- The part stands on a humanoid robot's shoulder frame and carries the neck's nodding joint and the motor that drives it by rope.
- Datum: the nodding axis, which runs sideways, and the robot's middle plane. Sideways sizes are to the left.
- Joint bearing: 30 × 42 × 7 mm, thin-walled, from 30 to 37 mm. Its 48 mm rope drum lies outside it, from 38 mm on.
- The neck's moving cross lies inside 27 mm and sweeps a radius of 31 mm.
- Motor: 53 mm across, mounting face at 28 mm, body inward. It has a 30 mm pilot and three M3 threads on a 38 mm circle. Its place is free.
- Shoulder frame: a flat face 4.5 mm behind the axis, with two 4.5 mm holes at 32.5 mm, 51 and 65 mm below the axis.
- Clothing: 65 mm ahead of the axis.
- Nod, tilt and turn each put up to 6 N m into the part.
- Make 100 a year.

Bearing and motor face the same plane, so one flat 9 mm plate of 7075-T6 holds both and keeps spool and drum in line. It is milled from its two faces, with the screw threads drilled from the rear edge.

The motor goes below and ahead, 25 mm forward and 58 mm down. That is 63 mm from the axis, so its housing clears the sweeping cross by 63 − 26.5 − 31 = 5.5 mm. It also clears the shoulder frame by 3 mm and stays 13 mm inside the clothing.

The thin bearing would be pinched by a press fit. Its seat is 0.04 mm large, for bonding, and stops it on a 2 mm shoulder.

The plate's rear edge stands on the frame and takes two M4 screws in threads 8.5 mm deep. Turning the head loads them most, because the edge is only 9 mm wide: 6 N m / 4.5 mm / 2 = 670 N each. The motor's screw heads sink into 6 mm counterbores, under the rope.

CAD program (CadQuery, mm):

```python
"""Neck mast. Heights count from the floor, so the nodding axis lies at z = 1436; x runs to the left and y to the rear."""

import math
import cadquery as cq

NECK_Z = 1436
PITCH = {2: 0.4, 3: 0.5, 4: 0.7, 5: 0.8}
CLEAR = {2: 2.2, 3: 3.4, 4: 4.5, 5: 5.5}
LEAD_IN = 0.3
SLIP = 0.04  # play of pilots and bonded seats


def polar(radius, angle, about=(0, 0)):
    return about[0] + radius * math.cos(math.radians(angle)), about[1] + radius * math.sin(math.radians(angle))


def circle_of(count, diameter, first=0, about=(0, 0)):
    return [polar(diameter / 2, first + 360 * k / count, about) for k in range(count)]


def belt(plane, *wheels):
    """An outline laid anticlockwise round circles (x, y, radius) like a belt; a negative radius is a hollow, 0 a corner."""
    runs = []
    for (x0, y0, r0), (x1, y1, r1) in zip(wheels, wheels[1:] + wheels[:1]):
        out = math.degrees(math.atan2(y1 - y0, x1 - x0) - math.acos((r0 - r1) / math.hypot(x1 - x0, y1 - y0)))
        runs.append((polar(r0, out, (x0, y0)), polar(r1, out, (x1, y1)), out))
    outline = cq.Workplane(plane).moveTo(*runs[-1][1])
    for (x, y, r), (_, arrive, before), (leave, end, after) in zip(wheels, runs[-1:] + runs, runs):
        if math.dist(arrive, leave) > 1e-6:
            turn = (after - before) % 360 if r > 0 else -((before - after) % 360)
            outline = outline.threePointArc(polar(r, before + turn / 2, (x, y)), leave)
        if math.dist(leave, end) > 1e-5:
            outline = outline.lineTo(*end)
    return outline.close()


BEARINGS = {"Small joint bearing": (30, 42, 7)}
PLATE = 9
WEB = 4
MOTOR_PILOT = 30
MOTOR_PCD = 38
MOTOR_SCREWS = circle_of(3, MOTOR_PCD)
SMALL_HUB = dict(bearing="Small joint bearing", eye=25)

OFFSET = 4.5  # from the nodding axis back to the shoulder frame's face
NECK_PITCH = cq.Plane((28, 0, NECK_Z), (0, 1, 0), (1, 0, 0))
NECK_PITCH_MOTOR, MAST_SCREWS = (-25, -58), (-65, -51)

low = MAST_SCREWS[0] - 7
part = belt(
    NECK_PITCH, (0, 0, SMALL_HUB["eye"]), (*NECK_PITCH_MOTOR, 26), (OFFSET, low, 0), (OFFSET + 8, -36, -8)
).extrude(PLATE)

# bearing seat
_, outside, width = BEARINGS[SMALL_HUB["bearing"]]
seat = outside + SLIP  # bonded: a press fit would pinch the thin ring
part = (
    part.cut(cq.Workplane(NECK_PITCH).workplane(offset=PLATE - width).circle(seat / 2).extrude(width))
    .cut(cq.Workplane(NECK_PITCH).circle((outside - 4) / 2).extrude(PLATE))
    .faces(">X").edges("%CIRCLE").filter(lambda e: abs(e.radius() - seat / 2) < 1e-3)
    .chamfer(LEAD_IN)
)

# motor seat, each screw head in its counterbore
spots = [(NECK_PITCH_MOTOR[0] + u, NECK_PITCH_MOTOR[1] + v) for u, v in MOTOR_SCREWS]
part = (
    part.cut(cq.Workplane(NECK_PITCH).center(*NECK_PITCH_MOTOR).circle(MOTOR_PILOT / 2).extrude(PLATE))
    .faces("<X").edges("%CIRCLE").filter(lambda e: abs(e.radius() - MOTOR_PILOT / 2) < 1e-3)
    .chamfer(LEAD_IN)
    .cut(cq.Workplane(NECK_PITCH).pushPoints(spots).circle(CLEAR[3] / 2).extrude(PLATE))
    .cut(cq.Workplane(NECK_PITCH).workplane(offset=WEB).pushPoints(spots).circle(6 / 2).extrude(PLATE - WEB))
)

# tapped holes that go down from the rear face, with the drill's run-out
size, depth = 4, 8.5
rear = cq.Plane((NECK_PITCH.origin.x + PLATE / 2, OFFSET, NECK_Z), (0, 0, 1), (0, 1, 0))
screws = [(z, 0) for z in MAST_SCREWS]
part = (
    part.cut(cq.Workplane(rear).pushPoints(screws).circle(size / 2).extrude(-depth))
    .cut(cq.Workplane(rear).pushPoints(screws).circle((size - PITCH[size]) / 2).extrude(-depth - 3 * PITCH[size]))
)

result = part
```
